- Holds a spray nozzle's stem under the motor mount of a drone's arm. Four to a drone, 1,200 a year.
- Datum: where the motor's axis crosses the arm's axis; depths are downward.
- Mount: a flat underside at depth 34, 18 mm wide and 71 long. A 1.5 mm slit splits it lengthwise. It has M3 threads, 8 deep, 14.5 each way along the arm and 5 each way across it.
- The slit is a clamp: each half may move in by up to 0.6 mm when it is tightened, and this must stay possible.
- Stem: carbon tube, 16 mm outside, its top at depth 44. A hose enters it through a slot that begins at depth 82.
- Load: a hand pushing the nozzle's tip, at depth 226, with 50 N from any side.
- Crop chemicals, daily rinsing.

Everything but the screw holes is round, so the socket is turned from 6061-T6 bar and anodised.

It bridges the mount's slit and must not hold the clamp open. The four holes are therefore 4.2 mm for M3 screws, which lets each half close by 0.6 mm.

The stem is bonded into a blind bore of 16.1 mm. The bore starts at depth 44 and runs to 81, the longest joint that leaves the hose slot free. The solid 10 mm flange above it gives the screws their grip.

A 50 N push makes 50 × 0.182 = 9.1 N m where the 21 mm neck meets the flange, or 15 MPa. Across the arm the mount is narrow, and the two screws on the pulled side carry roughly 320 N each. The flange is 42 mm across, and the neck leaves the screw heads about 2 mm clear.

CAD program (CadQuery, mm):

```python
"""Nozzle socket."""

import cadquery as cq

MOUNT_EAR_Z = -34
NOZZLE_SCREW = (14.5, 5)
NOZZLE_CLEAR = 4.2  # the nozzle socket spans the mount's slit, and its holes leave the ears room to close
STEM_D = 16
STEM_Z = (-44, -140)
SOCKET_TIP_Z = -81


def four_corners(x, y):
    return [(s * x, t * y) for s, t in ((1, 1), (-1, 1), (-1, -1), (1, -1))]


def nozzle_socket_profile():
    top, hole = MOUNT_EAR_Z, STEM_D / 2 + 0.05
    return [(0, top), (20.5, top), (21, top - 0.5), (21, top - 9.5), (20.5, top - 10), (10.5, top - 10), (10.5, SOCKET_TIP_Z + 0.5), (10, SOCKET_TIP_Z),
            (hole + 0.5, SOCKET_TIP_Z), (hole, SOCKET_TIP_Z + 0.5), (hole, STEM_Z[0]), (0, STEM_Z[0])]


def make_nozzle_socket():
    blank = cq.Workplane("XZ").polyline(nozzle_socket_profile()).close().revolve(360, (0, 0), (0, 1))
    screws = (
        cq.Workplane("XY", origin=(0, 0, MOUNT_EAR_Z))
        .pushPoints(four_corners(*NOZZLE_SCREW))
        .circle(NOZZLE_CLEAR / 2)
        .extrude(-10)
    )
    return blank.cut(screws)


result = make_nozzle_socket()
```
